- Covers the motor of a bed actuator. Datum: the motor's mounting face.
- Motor: 60 mm across and 90 mm long, with a 26 mm boss 5 mm high on its far end. Two screw heads, 8 mm across, stand 3.5 mm high on that end at radius 24 mm, each 33° round from an M3 hole.
- Two M3 holes, 7 mm deep, in the same end: radius 22 mm, opposite each other, 12° from the rod's direction.
- Housing: a 68 mm round face 4 mm from the datum, with a pilot 63.7 mm across and 4 mm long standing on it.
- Heat: 51 W for 2 minutes in every 20.
- A rating label, up to 80 × 52 mm, goes on the side.
- Dry bedroom, IP20, in view. No load but handling.
- Keep within 110 mm of the datum. 30,000 a year.

First, does it need vents? The mean heat is 51 × 2 / 20 = 5 W. The cover has about 0.023 m² of surface, so at 10 W/m²K it runs some 22 K over the room. It can stay closed, which also keeps out dust and fingers.

It is a plain cup in flame-retardant ABS, injection moulded from a sprue in the middle of its end. The mouth is 68 mm across to meet the housing, and its 2 mm wall slips over the pilot. With 0.8° of draft the inside still clears the motor by 0.8 mm at the far end. The end lies 98 mm from the datum, and its inner face clears the motor's boss by 1 mm.

Two posts reach down from the end to the motor at the M3 holes, so the screws clamp solid plastic and don't bend the end wall. Their heads sit in wells 1 mm deep. The side is smooth all round, so the label lies flat.

The model, in build123d:

```python
"""Motor cover."""

import math
from functools import cache
from build123d import *

DRAFT = 0.6
HOUSING_HALF = 24
BARREL_D = 68
BARREL_Y = -28
COVER_END, COVER_WALL, COVER_DRAFT, COVER_R = 98, 2, 0.8, 3
COVER_FROM = -BARREL_Y - HOUSING_HALF
CAN_L = 90
COVER_SCREW_R = 22
COVER_SCREW_ANGLE = 12
COVER_WELL = 1
COVER_TAP = 3


def tan(degrees):
    return math.tan(math.radians(degrees))


def polar(r, degrees):
    return r * math.cos(math.radians(degrees)), r * math.sin(math.radians(degrees))


def post(at, way, d, length, draft=DRAFT):
    """A boss or a core pin: d at its root, narrowing along its way."""
    plane = Plane(origin=at, z_dir=way)
    return Solid.make_cone(d / 2, d / 2 - length * tan(draft), length, plane) if draft else Solid.make_cylinder(d / 2, length, plane)


Z = Vector(0, 0, 1)
CUT = Mode.SUBTRACT
COVER_SCREWS = [polar(COVER_SCREW_R, COVER_SCREW_ANGLE + turn) for turn in (0, 180)]


def cover_radius(z):
    return BARREL_D / 2 - (z - COVER_FROM) * tan(COVER_DRAFT)


@cache
def make_motor_cover():
    floor = COVER_END - COVER_WALL
    with BuildPart() as cover:
        with BuildSketch(Plane.XZ) as profile:
            Polygon((0, floor), (cover_radius(floor) - COVER_WALL, floor), (BARREL_D / 2 - COVER_WALL, COVER_FROM + 0.4), (BARREL_D / 2 - COVER_WALL + 0.4, COVER_FROM), (BARREL_D / 2, COVER_FROM),
                    (cover_radius(COVER_END), COVER_END), (0, COVER_END), align=None)
            fillet([v for v in profile.vertices() if v.X > 1 and v.Y > COVER_END - 0.1], COVER_R)
            fillet([v for v in profile.vertices() if v.X > 1 and abs(v.Y - floor) < 0.01], COVER_R - COVER_WALL)
        revolve(axis=Axis.Z)
        for x, y in COVER_SCREWS:  # posts stand on the motor, and the heads are half sunk
            add(post((x, y, floor + 0.5), -Z, 7.6, floor + 0.5 - CAN_L, 2))
            add(post((x, y, COVER_END), -Z, 6.2, COVER_WELL, 2), mode=CUT)
            add(post((x, y, COVER_END - COVER_WELL), -Z, COVER_TAP + 0.4, COVER_END - CAN_L, -1), mode=CUT)
    return cover.part


result = make_motor_cover()
```
